On a machine whose saddle runs at 80 m/min along a steel beam, three of these targets, or 90 a year for 30 machines, trip inductive switches: one marks home and two cut the drive past the ends of travel. The switches are 18 mm across with a range of 5 mm, look straight down, and have their faces 68 mm above the beam's flat top; the saddle's underside is 94.5 mm above it. An overrun target begins 10 mm past the end of travel and must keep its switch on until the saddle is stopped, 120 mm further on, in wood dust and without ever being adjusted.

The target has to be metal, stay put for good and reach close to the switch. A block cut by laser from 20 mm S235 plate and welded upright on the beam does all three, with nothing to work loose.

Its height of 65 mm leaves a gap of 3 mm to the switch. An inductive switch is only sure to respond within 81% of its range, here 4 mm of the 5, so that allows 1 mm for cutting, weld and beam before the switch may miss it. That is little: the gap has to be measured over all three targets when the machine is built, and a switch that stands more than 4 mm off is screwed further down in the saddle. The saddle still passes well above.

The plate's thickness becomes the width of the target. At 20 mm it covers the 18 mm switch with 1 mm to spare on each side. The length of 200 mm covers the 120 mm of overrun and the switch's own width, so the signal can't drop out before the saddle stands. The same length serves for home, so one piece does both jobs. The corners have a radius of 4 mm.

The part in CadQuery (millimetres):

```python
"""X cam."""

import cadquery as cq

X_CAM = (200, 20, 65)

length, t, h = X_CAM

result = (
    cq.Workplane("XY")
    .box(length, t, h, centered=(True, True, False))
    .edges("|Y")
    .fillet(4)
)
```
